- Four of these carry the hot chamber of a benchtop vacuum oven above a sheet steel deck. Electrics lie under the deck, so as little heat as possible may leak down.
- Datum: the deck's top face (z = 0) and the front face of the chamber's hoop (y = 0, rear positive).
- The hoop is a 5 mm stainless 304 plate on edge. Its lower edge is at z = 75.5, and the chamber's wall starts at z = 97.5.
- Deck and rail have a 6.6 mm hole for an M5 bolt at y = -15.5. It can be reached from below only.
- Load: 260 N down, half of the 520 N on the rear pair.
- The hoop may be 200 K hotter than the deck.
- Room in the glass wool: 41 mm wide, from y = -24.5 to 0.5.
- 1600 a year.

Heat decides more here than strength. A stainless upright of 40 x 3 mm leaks 16 W/m·K x 0.00012 m² / 0.0755 m x 200 K = 5 W; mild steel would leak about three times as much. Stainless 304 also welds directly to the hoop.

The leg is one laser-cut strip with one bend. Its upright is 90 mm high, so it laps the hoop by 14.5 mm for the stitch welds and still ends 7.5 mm below the chamber's wall. The foot runs 24 mm forward, over the bolt hole.

A 6.4 mm hole in the foot takes an M5 clinch nut, since no spanner reaches the top once the wool is in. Even if the deck bore the foot only at the bolt, the bend would see 260 N x 15.5 mm / 60 mm³ = 67 MPa, well within the steel's yield.

The part in OpenSCAD (millimetres):

```openscad
// Leg.

$fn = 96;

CLINCH_HOLE = 6.4;  // M5
LEG_W = 40;
LEG_T = 3;
LEG_H = 90;
LEG_FOOT = 24;
LEG_BOLT = 15.5;

eps = 0.01;

function arc(centre, r, from, to, steps = $fn / 4) =
    [for (i = [0 : steps])
        let (a = from + (to - from) * i / steps)
        centre + r * [cos(a), sin(a)]];

// Section of a folded sheet: a foot and an upright, with inside radius t.
module bent(foot, height, t) {
    centre = [-2 * t, 2 * t];
    polygon(concat(
        [[-foot, 0]],
        arc(centre, 2 * t, -90, 0),
        [[0, height], [-t, height]],
        arc(centre, t, 0, -90),
        [[-foot, t]]
    ));
}

difference() {
    rotate([90, 0, 90])
        linear_extrude(LEG_W, center = true)
            bent(LEG_FOOT, LEG_H, LEG_T);

    translate([0, -LEG_BOLT, -eps])
        cylinder(d = CLINCH_HOLE, h = LEG_T + 2 * eps);
}
```
